Housing of a robot arm's elbow joint. Joint axis z and side port axis x cross at the origin; sizes in mm.
- Gear, from below: 110 pilot, seat at z = −26, twelve M4 on a 102 circle. Mouth at z = −61.2.
- Front bearing, 42 × 7, z = −30.5 to −23.5, fitted from below; its retainer has four M3 on a 50 circle. It must run true to the gear.
- Stator: 85 across, z = −17 to 9, windings 4.5 longer at each end.
- Rear plate, from above: 85 pilot, seat at z = 16.5, six M3 on a 94 circle.
- Arm tube at x = 69: toothed face 92 across, 16 teeth with 30° flanks, the wide one toward −z; 66 pilot; clamp with a 30° groove, under a 12 wide band.
- Cap: 117 across, on a rim tilted 18°, high over the port, at z = 43.5 on the axis.
- Wires rise from the port past the motor at x = 50.
- Load 290 N m; coolant mist; 4,000 a year.

Wires must pass between motor and skin, so the housing is a barrel within a barrel. The motor sits in an inner one 92 mm across. The skin is 117 mm across with a 3.5 mm wall, which leaves 9 mm between them. A drawn steel core could not leave that hollow, hence gravity die casting over a sand core, in A356 aged to T6.

The front bearing lies partly below the gear's seat. Its hub therefore stands 6 mm out past the seat, on a web 3.5 mm thick. Gear pilot and bearing seat both open downward and are bored in one chucking, which keeps them true to each other.

The port steps in from the skin to a narrower clamped neck, and the arm's moment crosses that step. Its end wall is 7 mm thick with a 4 mm inside fillet, and a block 70 mm wide ties it to the gear room's wall.

The part in CadQuery (millimetres):

```python
"""Medium housing."""

import math
import cadquery as cq

LEAD_IN = 0.5
SLIP = 0.015
SEAT_PLAY = 0.005
PITCH = {3: 0.5, 4: 0.7}
RIM_SLANT, PORT_STEP = 18, 0.3
SLIDE_T = 0.8
NECK_ROOT = 1.5
PORT_LIP = 8
FLANK = 30
RECESS_PAST = 0.5
BRIM_SCREWS = 12
BRIM_PHASE = 15
PLATE_SCREWS = 6
PLATE_PHASE = 30
BEARING_W = 7
BEARING_H = 6
WEB_RECESS = 2
ABUTMENT = 1.5
RETAINER_T, RETAINER_W, RETAINER_SPIGOT, RETAINER_NIP, RETAINER_SCREWS, RETAINER_SCREW_L = 2.5, 8, 1.5, 0.15, 4, 8
BARREL_WALL = 3.5
RIB_T = 4
CORE_STOCK = 1.5
CAST_CORNER = 1.5
PORT_TIE = 1.2  # width, in housing radii, of the block between gear room and port; at a clamped port its corners lie well outside the bore
PLATE_SEAT = 2
PLATE_FACE = 7

r, wall, seam, port, band, blend, rim = 58.5, 3.5, 68, 69, 12, 3, 43.5
flange_r, neck_r, pilot_r = 46, 43.2, 33
teeth, tooth_w, key_tooth_w = 16, 4.4, 5.6
end_wall, end_fillet = 7, 4
gear_r, gear_l, race_w, brim_screw_r = 55, 34, 18, 51
gear_screw, brim_screw_l, flange_t, seat_r, seat_h = 4, 25, 8, 44.5, 12
stator_r, stack, sunk, turns, front_d = 42.5, 26, 8, 4.5, 30
plate_screw, plate_screw_r, plate_screw_l = 3, 47, 10

# the heights and radii that follow from them
mouth = -seam + band / 2 + SLIDE_T
brim = -seam + flange_t + gear_l
recess = brim + WEB_RECESS - sunk
front_r = front_d / 2 + BEARING_H
abutment = recess + RETAINER_SPIGOT + BEARING_W
web = abutment + ABUTMENT
stack0 = web + 0.5 + turns
rear = stack0 + stack + turns + 1
barrel_r = stator_r + BARREL_WALL
seat = rear + PLATE_SEAT
floor, crest, inner = brim + seat_h, rear - 1, r - wall

PORT_SEAM = cq.Plane((port, 0, 0), (0, 0, -1), (1, 0, 0))
PORT_SECTION = cq.Plane((port, 0, 0), (0, 0, -1), (0, -1, 0))


def tan(degrees):
    return math.tan(math.radians(degrees))


def polar(radius, degrees):
    return radius * math.cos(math.radians(degrees)), radius * math.sin(math.radians(degrees))


def circle_of(radius, count, phase=0):
    return [polar(radius, phase + 360 * k / count) for k in range(count)]


def level(z):
    """A horizontal workplane whose x points away from the port."""
    return cq.Workplane(cq.Plane((0, 0, z), (-1, 0, 0), (0, 0, 1)))


def turned(points, plane="XZ"):
    """The solid of a turned profile through (radius, z) or (radius, z, corner radius)."""
    profile = cq.Workplane(plane).moveTo(*points[0])
    for before, point, after in zip(points, points[1:], points[2:] + points[:1]):
        if len(point) == 2:
            profile = profile.lineTo(*point)
            continue
        corner, radius = cq.Vector(point[0], point[1]), point[2]
        back = (cq.Vector(before[0], before[1]) - corner).normalized()
        ahead = (cq.Vector(after[0], after[1]) - corner).normalized()
        half = back.getAngle(ahead) / 2
        start = corner + back * (radius / math.tan(half))
        middle = corner + (back + ahead).normalized() * (radius / math.sin(half) - radius)
        end = corner + ahead * (radius / math.tan(half))
        profile = profile.lineTo(start.x, start.y).threePointArc((middle.x, middle.y), (end.x, end.y))
    return profile.close().revolve(360, (0, 0, 0), (0, 1, 0))


def tap_depths(d, engaged):
    """Depth of the thread and of the drilled hole for a screw that goes in so far."""
    return round(engaged + 2 * PITCH[d], 1), round(engaged + 4 * PITCH[d], 1)


def tapped_holes(points, z, d, engaged, way=1):
    """The room that blind tapped holes take."""
    thread, depth = tap_depths(d, engaged)
    core = round(d - PITCH[d], 1) / 2
    profile = [(0, 0), (d / 2, 0), (d / 2, thread), (core, thread), (core, depth), (0, depth + core * tan(20))]
    tool = turned([(x, way * y) for x, y in profile]).val()
    return cq.Compound.makeCompound([tool.moved(cq.Location((x, y, z))) for x, y in points])


def tooth_recess(width, length):
    """A vee along x with a round inner end; inside the recesses the seam's face is an unbroken ring."""
    half = width / 2 + SLIP
    side = [(0, -half * tan(FLANK)), (half + 0.5, 0.5 * tan(FLANK)), (0, 0.5 * tan(FLANK))]
    return (
        cq.Workplane("YZ")
        .polyline([*side[:2], (-side[1][0], side[1][1])]).close().extrude(length)
        .polyline(side).close().revolve(180, (0, 0, 0), (0, 1, 0))
    )


def barrel(bottom, top):
    """The motor barrel's outside, with a lobe round each plate screw."""
    body = (
        level(bottom).circle(barrel_r).extrude(top - bottom)
        .polarArray(plate_screw_r, PLATE_PHASE, 360, PLATE_SCREWS)
        .circle(plate_screw + 0.25).extrude(top - bottom)
    )
    return (
        body.edges("|Z")
        .filter(lambda e: abs(math.hypot(e.Center().x, e.Center().y) - barrel_r) < 0.01 and abs(e.Center().y) > 0.01)
        .fillet(CAST_CORNER + 0.5)
    )


# Two barrels blended into a T, cut on a slant for the cap
skin = level(-2 * r).circle(r).extrude(4 * r).union(cq.Workplane("YZ").circle(r - PORT_STEP).extrude(port))
skin = skin.edges().filter(lambda e: e.geomType() not in ("LINE", "CIRCLE")).fillet(blend)
far = 2 * r
skin = skin.intersect(
    cq.Workplane("XZ")
    .polyline([(-far, mouth), (far, mouth), (far, rim + far * tan(RIM_SLANT)), (-far, rim - far * tan(RIM_SLANT))])
    .close().extrude(far, both=True)
)

# The cast hollow round the motor barrel, open to the port and the cap
ribs = (
    level(floor).polarArray((stator_r + inner + 1) / 2, PLATE_PHASE, 360, PLATE_SCREWS)
    .rect(inner + 1 - stator_r, RIB_T).extrude(crest - floor)
)
rib_shapes = cq.Compound.makeCompound(ribs.vals())
pockets = level(floor).circle(inner).extrude(crest - floor).cut(barrel(floor, seat)).cut(ribs)
pockets = pockets.edges("|Z").filter(lambda e: e.distance(rib_shapes) < 0.01).fillet(CAST_CORNER + 0.5)
pockets = pockets.edges("<Z").fillet(CAST_CORNER)

# The inside of a clamped port's end wall, from the skin inward. At the joint's peak torque it bears under 60 MPa.
port_room_r, end = r - PORT_STEP - wall, -band / 2 - end_wall
port_room_profile = [
    (0, r / 5 - port), (port_room_r, r / 5 - port),
    (port_room_r, end, end_fillet), (neck_r - 2, end), (neck_r - 2 + end + PORT_LIP, -PORT_LIP), (0, -PORT_LIP),
]
room = (
    turned(port_room_profile, PORT_SECTION)
    .cut(level(floor).circle(r).extrude(-2 * r))  # wall of the gear room
    .cut(level(floor).rect(4 * r, PORT_TIE * r).extrude(-2 * r))  # tied to a short port's end wall
    .cut(level(floor).circle(inner - 3).extrude(crest - floor).union(ribs))
    .union(pockets)
    .union(level(crest).circle(inner).extrude(2 * r))
    .cut(barrel(crest, seat))
)

# The gear's pilot and the front bearing's seat both open to the mouth, so they are bored in one chucking.
bearing_r, lip = front_r + SEAT_PLAY, front_r - ABUTMENT
gear_bore_profile = [
    (gear_r + LEAD_IN, mouth), (gear_r, mouth + LEAD_IN), (gear_r, brim), (seat_r, brim), (seat_r, recess),
    (bearing_r + 0.3, recess), (bearing_r, recess + 0.3), (bearing_r, abutment), (lip, abutment), (lip, web),
]
motor_bore_profile = [
    (stator_r - 1, web), (stator_r - 1, stack0), (stator_r, stack0), (stator_r, seat - LEAD_IN), (stator_r + LEAD_IN, seat),
]
bore = turned([(0, mouth), *gear_bore_profile, *motor_bore_profile, (0, seat)])

# One radius joins the clamp groove's wall to its flank, since the arm's whole moment passes there.
groove_root = (neck_r + NECK_ROOT - NECK_ROOT / tan(FLANK / 2), -band / 2, NECK_ROOT)
flank_foot = band / 2 - NECK_ROOT * (1 + tan(45 - FLANK / 2))  # how far from the seam the flank meets the neck
flange_rim = flank_foot - (flange_r - neck_r) * tan(FLANK)

# What the lathe takes from a cast port
over = r + 1
socket_room = turned([
    (over, -band / 2),
    groove_root, (flange_r, -flange_rim), (flange_r, 0), (pilot_r + LEAD_IN, 0), (pilot_r, -LEAD_IN),
    (pilot_r, -PORT_LIP - 0.5), (pilot_r - CORE_STOCK, -PORT_LIP - 0.5),
    (pilot_r - CORE_STOCK, -PORT_LIP - 1.5), (0, -PORT_LIP - 1.5), (0, 10), (over, 10),
], PORT_SECTION)

# The cast hollow between the web's hub and the gear's seat
# the hub stands out past the seat, into the flexspline's sleeve
hub, relief = front_r + RETAINER_W, web - wall
web_relief = turned([
    (hub, recess - 2), (seat_r + 2, recess - 2), (seat_r + 2, brim - 2),
    (seat_r + brim - relief, relief, 2), (hub + 0.3, relief, 2),
])

# The recesses for the teeth
recesses = []
for k in range(teeth):
    tool = tooth_recess(tooth_w if k else key_tooth_w, flange_r - neck_r + 2).val()
    turn = cq.Location((0, 0, 0), (0, 0, 1), 360 * k / teeth)
    recesses.append(tool.moved(cq.Location(PORT_SEAM) * turn * cq.Location((neck_r - RECESS_PAST, 0, 0))))

retainer_screws = circle_of(front_r + RETAINER_W / 2, RETAINER_SCREWS, 180 / RETAINER_SCREWS)
retainer_thread = RETAINER_SCREW_L - RETAINER_T - RETAINER_NIP

part = (
    skin.cut(room)
    .cut(bore)
    .cut(socket_room)
    .cut(web_relief)
    .cut(cq.Compound.makeCompound(recesses))
    .cut(tapped_holes(circle_of(brim_screw_r, BRIM_SCREWS, BRIM_PHASE), brim, gear_screw, brim_screw_l - race_w))
    .cut(tapped_holes(retainer_screws, recess, 3, retainer_thread))
    .cut(tapped_holes(circle_of(plate_screw_r, PLATE_SCREWS, PLATE_PHASE), seat, plate_screw,
                      plate_screw_l - PLATE_FACE + PLATE_SEAT, -1))
)

result = part
```
